- Weatherproof cover over a camera, open below; 10 a year.
- Datum: middle of the front edge at foot level; x right, y back, z up.
- Foot: foam on a base 192 mm wide to y 272, then 164 mm wide to y 380. M4 screws at x ±89, y 12, 94, 176, 258.
- Tail: an aluminium frame, 12 mm wide and 6 mm high, is bonded inside the walls at foot level, from y 264 to the back. M4 screws enter it from below at x ±74, y 325 and x ±45, y 372.
- Camera inside: top at z 94, with plugs behind it. Lens axis x −12, z 54, opening 60 mm.
- Front fittings: M4 on a 72 mm square about the lens, and at x 46 and 68, z 37 and 65.
- Top: display body 88 x 118 mm at x 2, y 300; handle on M6 at x −12, y 55 and 165; 10 mm cable hole at x 40, y 130.
- Left: vent body 72 x 40 mm at y 225, z 44; 16 mm socket at y 245, z 96.
- Right: 10 mm cable hole at y 60, z 24.
- Lifted by the handle with 110 N.

With ten a year and openings in four faces, one folded blank wins: the laser cuts every hole while the sheet is flat. I use 1.5 mm 5052, which folds to a 1.5 mm inner radius, powder coated.

The body is 164 x 380 mm and 123 mm high, which leaves about 27 mm over the camera.

Lifting loads the top most. Taken as a strip 160 mm wide across the housing, 110 N gives about 74 MPa, well under the alloy's yield.

Along the front 272 mm each side wall turns outward into a 14 mm flange, which presses the foam and takes the M4 screws from above. Behind that the base is no wider than the body, so the flange stops at a relief slit and the wall runs straight down to the foam. Its 1.5 mm edge is too narrow to seal there alone: the frame bonded inside presses the foam, takes the screws from below and closes the slits.

The corners are butted, not welded, which avoids distorting thin sheet. They need sealant from inside.

The model, in CadQuery:

```python
"""Head housing."""

import cadquery as cq

CLEAR = {3: 3.4, 4: 4.5, 5: 5.5, 6: 6.6, 8: 9.0, 10: 11.0}
SHELF_W = 192
MOUNT_X = 89
CASE_W, CASE_H, CASE_T = 164, 123, 1.5
HEAD_L = 380
HEAD_SHELF_L = 272
HEAD_MOUNTS = (12, 258)
HEAD_SEAL_SCREWS = (94, 176)
LENS_AT = (-12, 54)
LENS_SCREWS = 72
MODULE_SCREWS = [(x, z) for x in (46, 68) for z in (37, 65)]
HANDLE_AT, HANDLE_SPAN, DISPLAY_AT, DISPLAY = (-12, 110), 110, (2, 300), (100, 130)
GRILLE_AT, GRILLE, SWITCH_AT = (225, 44), (84, 52), (245, 96)


def corners(w, h, about=(0, 0)):
    return [(about[0] + i * w / 2, about[1] + j * h / 2) for i in (-1, 1) for j in (-1, 1)]


def block(xs, ys, zs):
    """A block between these limits."""
    return cq.Workplane("XY", origin=(xs[0], ys[0], zs[0])).box(
        xs[1] - xs[0], ys[1] - ys[0], zs[1] - zs[0], centered=False
    )


def mount_points(ys):
    return [(x, y) for x in (-MOUNT_X, MOUNT_X) for y in ys]


def instrument_case(length):
    """A folded box, open side down, with a foot flange along each side; its front lies at y = 0."""
    w, h, t = CASE_W / 2, CASE_H, CASE_T
    bend = 2 * t  # outer bend radius; the inner radius is one thickness
    relief = h - bend - 1  # the corners are open above this height
    gap = t + 0.2

    # top, side walls and foot flanges
    sides = (
        cq.Workplane("XZ", origin=(0, gap, 0))
        .moveTo(0, h)
        .lineTo(w - bend, h)
        .tangentArcPoint((bend, -bend))
        .lineTo(w, bend)
        .tangentArcPoint((t, -t))
        .lineTo(SHELF_W / 2, t)
        .lineTo(SHELF_W / 2, 0)
        .lineTo(w + t, 0)
        .tangentArcPoint((-bend, bend))
        .lineTo(w - t, h - bend)
        .tangentArcPoint((-t, t))
        .lineTo(0, h - t)
        .mirrorY()
        .extrude(-(length - 2 * gap))
    )
    for y in (0, length - bend):
        sides = sides.cut(block((-SHELF_W, SHELF_W), (y, y + bend), (relief, h + 1)))

    # top, front and back walls
    ends = (
        cq.Workplane("YZ")
        .moveTo(0, 0)
        .lineTo(0, h - bend)
        .tangentArcPoint((bend, bend))
        .lineTo(length - bend, h)
        .tangentArcPoint((bend, -bend))
        .lineTo(length, 0)
        .lineTo(length - t, 0)
        .lineTo(length - t, h - bend)
        .tangentArcPoint((-t, t))
        .lineTo(bend, h - t)
        .tangentArcPoint((-t, -t))
        .lineTo(t, 0)
        .close()
        .extrude(w, both=True)
    )
    for xs in ((-w - 1, -w + bend), (w - bend, w + 1)):
        ends = ends.cut(block(xs, (-1, length + 1), (relief, h + 1)))

    return sides.union(ends)


MODULE_GROMMET = (60, 24)  # in the right wall: back from the front, and up
RANGER_GROMMET = (40, 130)  # in the top

part = instrument_case(HEAD_L)

for side in (-1, 1):  # the foot flanges end where the base narrows; past a relief slit the wall runs on down to the foam
    part = part.cut(
        block(
            sorted((side * (CASE_W / 2 - CASE_T - 0.1), side * SHELF_W)),
            (HEAD_SHELF_L, HEAD_L - CASE_T - 0.1),
            (0, 2 * CASE_T + 1),
        )
    )
    part = part.union(
        block(
            sorted((side * (CASE_W / 2 - CASE_T), side * CASE_W / 2)),
            (HEAD_SHELF_L + CASE_T, HEAD_L - CASE_T - 0.2),
            (0, 2 * CASE_T + 1),
        )
    )

# front: lens and module
part = part.cut(
    cq.Workplane("XZ").pushPoints([LENS_AT]).circle(60 / 2).extrude(-CASE_T)
).cut(
    cq.Workplane("XZ")
    .pushPoints(corners(LENS_SCREWS, LENS_SCREWS, LENS_AT) + MODULE_SCREWS)
    .circle(CLEAR[4] / 2)
    .extrude(-CASE_T)
)

# top: display, handle and ranger grommet
top = cq.Workplane("XY", origin=(0, 0, CASE_H))
part = (
    part.cut(
        top.center(*DISPLAY_AT)
        .rect(DISPLAY[0] - 11.5, DISPLAY[1] - 11.5)
        .extrude(-CASE_T)
        .edges("|Z")
        .fillet(2)
    )
    .cut(
        cq.Workplane("XY", origin=(0, 0, CASE_H))
        .pushPoints([(HANDLE_AT[0], HANDLE_AT[1] + s * HANDLE_SPAN / 2) for s in (-1, 1)])
        .circle(CLEAR[6] / 2)
        .extrude(-CASE_T)
    )
    .cut(
        cq.Workplane("XY", origin=(0, 0, CASE_H))
        .pushPoints([RANGER_GROMMET])
        .circle(10 / 2)
        .extrude(-CASE_T)
    )
)

# left wall: grille and switch
part = part.cut(
    cq.Workplane("YZ", origin=(-CASE_W / 2, 0, 0))
    .center(*GRILLE_AT)
    .rect(GRILLE[0] - 11.5, GRILLE[1] - 11.5)
    .extrude(CASE_T)
    .edges("|X")
    .fillet(2)
).cut(
    cq.Workplane("YZ", origin=(-CASE_W / 2, 0, 0))
    .pushPoints([SWITCH_AT])
    .circle(16.3 / 2)
    .extrude(CASE_T)
)

# right wall
part = part.cut(
    cq.Workplane("YZ", origin=(CASE_W / 2, 0, 0))
    .pushPoints([MODULE_GROMMET])
    .circle(10 / 2)
    .extrude(-CASE_T)
)

# foot flanges
part = part.cut(
    cq.Workplane("XY")
    .pushPoints(mount_points(HEAD_MOUNTS + HEAD_SEAL_SCREWS))
    .circle(5 / 2)
    .extrude(CASE_T)
)

result = part
```
